A driverless truck needs a firm backing for the rubber contact edge round its base. When the edge touches something, the drive can still push with 800 N, taken over 100 mm of length at mid-height of the rubber.

Requirements, with x rearward from the steering axis and z from the floor:
- Follow the edge of the floor plate, which lies between z = 25 and 40 mm. Its front is at x = −160 mm, bowed to a radius of 1,514 mm; its corners have a radius of 119 mm, with 4 mm flats between; its sides splay 3° and are 347.5 mm from the centre line at x = 94 mm.
- End at an upright wall whose front face is at x = 94 mm.
- Carry the self-adhesive rubber, 56 mm high, from z = 27 mm.
- Let its 4 mm lead in at x = 78 mm, z = 60 mm, on the −y side, through a 10 mm bush.
- Stay below the cover that starts at z = 116 mm.
- 300 a year.

This is a long strip with one constant section, so I cut it flat by laser from 4 mm S235 and roll it to the floor plate's outline. The same steel as the frame welds on directly. The 4 mm flats separate the wide bow from the corner radii, so each bend has a clear start.

The strip runs from z = 25 to 115 mm. Its lower 15 mm lies against the plate's edge for the weld, and its top stays 1 mm under the cover. The whole 56 mm of rubber has steel behind it.

The push acts at z = 55 mm, 15 mm above the plate. Over 100 mm of length, 800 × 15 / (100 × 4² / 6) = 45 MPa, well inside mild steel's yield.

The ends are cut square to the strip, where they meet the upright wall. One 10 mm hole takes the bush for the lead.

The model, in CadQuery:

```python
"""Skirt."""

import math
import cadquery as cq

NOSE_X, NOSE_ANGLE = -146, 9  # bowed front of the body in plan
CORNER_R, SIDE_DRAFT = 105, 3


def sin(a):
    return math.sin(math.radians(a))


def cos(a):
    return math.cos(math.radians(a))


def tan(a):
    return math.tan(math.radians(a))


def plan_points(out, rear, radius, flat):
    """Half of the plan outline, out mm outside the body's: nose, end of the bow, start, middle and end of the corner, rear end."""
    a, b = NOSE_ANGLE, 90 - SIDE_DRAFT
    r = CORNER_R + out
    bow = (NOSE_X + radius - (radius + out) * cos(a), (radius + out) * sin(a))
    start = (bow[0] + flat * sin(a), bow[1] + flat * cos(a))
    centre = (start[0] + r * cos(a), start[1] - r * sin(a))
    middle, end = ((centre[0] - r * cos(t), centre[1] + r * sin(t)) for t in ((a + b) / 2, b))
    return (NOSE_X - out, 0), bow, start, middle, end, (rear, end[1] + (rear - end[0]) * tan(SIDE_DRAFT))


CLEARANCE = 25
ROLLED = dict(radius=1500, flat=4)  # the plan as rolled steel, with a short flat between two radii
MAST_X = 100
BULKHEAD_T = 6
BULKHEAD_X = MAST_X - BULKHEAD_T
SKIRT_OUT = 14
SKIRT_T = 4
SKIRT_TOP = 115
EDGE_LEAD_AT, EDGE_LEAD_HOLE = (78, 60), 10


def plan(out, rear):
    """The plan outline, closed straight across the rear, as a solid of the skirt's height."""
    nose, bow, start, middle, end, last = plan_points(out, rear, **ROLLED)
    near = lambda p: (p[0], -p[1])
    return (
        cq.Workplane("XY", origin=(0, 0, CLEARANCE))
        .moveTo(*near(bow))
        .threePointArc(nose, bow)
        .lineTo(*start)
        .threePointArc(middle, end)
        .lineTo(*last)
        .lineTo(*near(last))
        .lineTo(*near(end))
        .threePointArc(near(middle), near(start))
        .close()
        .extrude(SKIRT_TOP - CLEARANCE)
    )


def both_sides(points):
    """A half outline (u, v) with its mirror image in v."""
    return [*points, *((u, -v) for u, v in reversed(points))]


def squared_ends(out, rear):
    """What lies behind the square-cut ends of a rolled strip."""
    x, y = plan_points(out, rear, **ROLLED)[-1]
    return (
        cq.Workplane("XY", origin=(0, 0, CLEARANCE))
        .polyline(both_sides([(x + 60 * tan(SIDE_DRAFT), y - 60), (x - 60 * tan(SIDE_DRAFT), y + 60), (rear + 60, y + 60)]))
        .close()
        .extrude(SKIRT_TOP - CLEARANCE)
    )


def edge_lead():
    """Where the contact edge's lead comes in through the skirt; z points into the body."""
    x, z = EDGE_LEAD_AT
    y = -plan_points(SKIRT_OUT, x, **ROLLED)[-1][1]
    return cq.Plane(origin=(x, y, z), xDir=(0, 0, 1), normal=(sin(SIDE_DRAFT), cos(SIDE_DRAFT), 0))


lead_hole = cq.Workplane(edge_lead()).workplane(offset=1).circle(EDGE_LEAD_HOLE / 2).extrude(-(SKIRT_T + 2))

skirt = (
    plan(SKIRT_OUT + SKIRT_T, MAST_X)
    .cut(plan(SKIRT_OUT, MAST_X + 5))
    .cut(squared_ends(SKIRT_OUT, BULKHEAD_X))
    .cut(lead_hole)
)

result = skirt
```
